An oil-filled pocket, 99 × 239 mm, at the upright end of an underwater battery pack (127 × 267 mm, 8 mm corners) holds its circuit board and is closed by this lid on a flat gasket. Two 7 mm leads leave the board on the centreline, 20 mm above and 64 mm below the pack's centre, through M12 × 1.5 glands with 8 mm threads. The lid also carries a bellows 100 mm wide and 60 mm high, a 0.2 bar relief valve and a filler plug, all with G1/8 threads, and a handle with M5 holes at 112 mm centres, 123 mm above the centre, which lifts half of a 42 kg pack. It works in sea water, and the firm builds 24 packs a year.

Since the bellows evens out the sea's pressure, the oil presses on the lid with at most the relief valve's 0.2 bar: 0.02 × 99 × 239 = 470 N, or 59 N on each of eight screws. It can be a flat plate, laser-cut from 6061-T6, tapped in a jig and anodised.

Its 8 mm matches the glands' thread and gives M12 × 1.5 five turns. The outline is the pack's own.

The screws stand in the 14 mm rim round the pocket, 112 mm apart across and 82 mm apart along, so the gasket is pressed on every side. The top pair lies where the handle's holes are and holds both, so the handle's pull goes straight into the pack.

The gland threads sit straight opposite the leads. The bellows' thread is 62 mm above the centre, which fits its 60 mm height between upper gland and handle. Filler and valve are side by side above it, at 103 mm. Their holes end 12 mm below the pocket's top, so in a level pack air would stay there, shrink at depth and use up the bellows' stroke. The pack must therefore be filled with this end up, so that the air under the lid leaves by the filler. The bellows stands outside on the lid, higher still, and would keep its own air: it must be held flat while the pack fills, and then let out to half its stroke with a funnel of oil on the filler, so that it draws in oil and no air.

CAD program (CadQuery, mm):

```python
"""Battery lid."""

import cadquery as cq

G_EIGHTH = 9.73  # pipe threads, ISO 228
CLEARANCE = {2.5: 2.9, 3: 3.4, 4: 4.5, 5: 5.5, 6: 6.6, 8: 9, 10: 11, 20: 22}  # ISO 273, medium
PACK = (726, 127, 267)
PACK_CORNER = 8
LID_T = 8
PACK_GLAND_Z = (20, -64)
PACK_PORT_Y, PACK_PORT_Z, BLADDER_Z = 30, 103, 62
HANDLE_CENTRES = 112
HANDLE_Z = 123

LID_HOLES = [(side * HANDLE_CENTRES / 2, k * HANDLE_Z / 3) for side in (1, -1) for k in (-3, -1, 1, 3)]
PACK_FILLER, PACK_RELIEF, PACK_BLADDER = (-PACK_PORT_Y, PACK_PORT_Z), (PACK_PORT_Y, PACK_PORT_Z), (0, BLADDER_Z)
PACK_GLANDS = [(0, z) for z in PACK_GLAND_Z]

lid = (
    cq.Workplane("YZ")
    .rect(*PACK[1:])
    .extrude(LID_T)
    .edges("|X")
    .fillet(PACK_CORNER)
    .faces(">X")
    .workplane(origin=(0, 0, 0))
    .pushPoints(LID_HOLES)
    .hole(CLEARANCE[5])
    # threads at their major diameter
    .pushPoints(PACK_GLANDS)
    .hole(12)
    .pushPoints([PACK_FILLER, PACK_RELIEF, PACK_BLADDER])
    .hole(G_EIGHTH)
)

result = lid
```
